Air at up to 0.9 MPa passes from two hose elbows into the tail of a spindle turning at 150 rpm, and this part joins them and carries a rotary union; 400 a year. From the spindle's end face, the tail is 49.96 mm in diameter for 7 mm, then a locknut begins 8 mm forward; the face has air ways on radius 17 at 60 and 240 degrees, a central wire way of 10 mm, and M5 threads on radius 13.3 at 150 and 330 degrees. The union's 14 mm shank enters from behind to 4 mm short of the face, with a 6 mm wide groove centred 12 mm behind it; the G1/8 elbows, 12 mm wide, stand 22 mm off their seats and reach 16 mm to one side, under a reducer 59 mm from the axis and behind its plate, which comes down to 47 mm from the axis and begins 5 mm behind the face, and a fixed cover with a 69 mm hole surrounds the tail 5 to 7 mm forward.

Everything must run true with the spindle, so the 50 mm recess over the tail and the 14 mm bore for the union are cut in one chucking. C45 bar takes the threads and the fit.

Each air way is a 4 mm drilling that meets a radial G1/8 port. An O-ring recess, 14 mm wide and 1.1 mm deep, seals it at the spindle face. At 0.9 MPa the two seals push back with 2 x 139 N, which two M5 screws hold easily. Their heads are sunk 5.5 mm in the rear face.

The ports have flat seats 31 mm from the axis, so the elbows reach 53 mm, or 55 mm at the ends of their side arms, and pass under the reducer. The ports lie 12 mm behind the spindle's face, which keeps the elbows 1 mm clear of the reducer's plate. Two M5 threads, opposite each other, let long set screws reach the shank's groove.

The body is 64 mm across. Its 62 mm front collar clears the cover's hole by 3.5 mm all round and ends 1.5 mm short of the locknut.

The model, in CadQuery:

```python
"""Hub. Z runs forward from its rear face; the spindle's end face lies at z = 20.

TAIL_X and HUB_X are places along the spindle, of which only the difference counts here.
"""

from math import cos, radians, sin
import cadquery as cq

CLEAR = {3: 3.4, 4: 4.5, 5: 5.5, 6: 6.6, 8: 9, 10: 11}
CBORE = {5: 9.5, 6: 11, 8: 14, 10: 17.5}
G18_D = 9.728
G18_CORE = 8.8
LEAD = 0.5  # lead-in chamfer


def polar(r, angle):
    return r * cos(radians(angle)), r * sin(radians(angle))


def circle_of(count, r, first=0):
    return [polar(r, first + 360 * k / count) for k in range(count)]


TAIL_X = -52
TAIL_D = 50
PORT_R = 17
CLOSE_PORT = 60
OPEN_PORT = 240
PORT_ANGLES = (CLOSE_PORT, OPEN_PORT)
PORTS = [polar(PORT_R, a) for a in PORT_ANGLES]
PORT_SEAL_D, PORT_SEAL_DEPTH = 14, 1.1  # for O-ring 11 x 1.5
KEY_ANGLE = CLOSE_PORT + 90
HUB_X, HUB_D, HUB_L, HUB_COLLAR_D, HUB_COLLAR_L, HUB_BORE = -72, 64, 18, 62, 8.5, 14
HUB_FLOOR, HUB_END = TAIL_X - HUB_X, HUB_L + HUB_COLLAR_L
HUB_PORT_Z, HUB_SPOT_R, HUB_SPOT_D, HUB_PORT_TAP, HUB_PORT_DEPTH, AIR_D = 8, 31, 14, 7.5, 17, 4
HUB_HOLES = circle_of(2, 13.3, KEY_ANGLE)
HUB_CBORE_DEPTH = 5.5


def radial(angle, r, z):
    """A place on a round piece, facing outward."""
    return cq.Plane(origin=(*polar(r, angle), z), xDir=(0, 0, 1), normal=(*polar(1, angle), 0))


hub = (
    cq.Workplane("XY")
    .circle(HUB_D / 2)
    .extrude(HUB_L)
    .faces("|Z")
    .edges()
    .chamfer(LEAD)
    .faces(">Z")
    .workplane()
    .circle(HUB_COLLAR_D / 2)
    .extrude(HUB_COLLAR_L)
    .faces(">Z")
    .workplane()
    .hole(TAIL_D, HUB_END - HUB_FLOOR)
    .faces(">Z")
    .edges()
    .chamfer(LEAD)
    .faces("<Z")
    .workplane()
    .hole(HUB_BORE)
    .faces("<Z")
    .edges(cq.selectors.RadiusNthSelector(0))
    .chamfer(LEAD)
)

# screw holes, counterbored from the rear
rear = cq.Workplane("XY").pushPoints(HUB_HOLES)
hub = hub.cut(rear.circle(CBORE[5] / 2).extrude(HUB_CBORE_DEPTH))
hub = hub.cut(rear.circle(CLEAR[5] / 2).extrude(HUB_FLOOR))

# air passages and their seals
floor = cq.Workplane("XY", origin=(0, 0, HUB_FLOOR)).pushPoints(PORTS)
hub = hub.cut(floor.circle(PORT_SEAL_D / 2).extrude(-PORT_SEAL_DEPTH))
hub = hub.cut(floor.circle(AIR_D / 2).extrude(HUB_PORT_Z - HUB_FLOOR))

# spot-faced G1/8 ports
for angle in PORT_ANGLES:
    port = cq.Workplane(radial(angle, HUB_SPOT_R, HUB_PORT_Z))
    hub = hub.cut(port.circle(HUB_SPOT_D / 2).extrude(HUB_D / 2 - HUB_SPOT_R))
    hub = hub.cut(port.circle(G18_D / 2).extrude(-HUB_PORT_TAP))
    hub = hub.cut(port.circle(G18_CORE / 2).extrude(-HUB_PORT_DEPTH))

# set screw holes, straight across
hub = hub.cut(cq.Workplane("YZ", origin=(0, 0, HUB_PORT_Z)).circle(5 / 2).extrude(HUB_D / 2, both=True))

result = hub
```
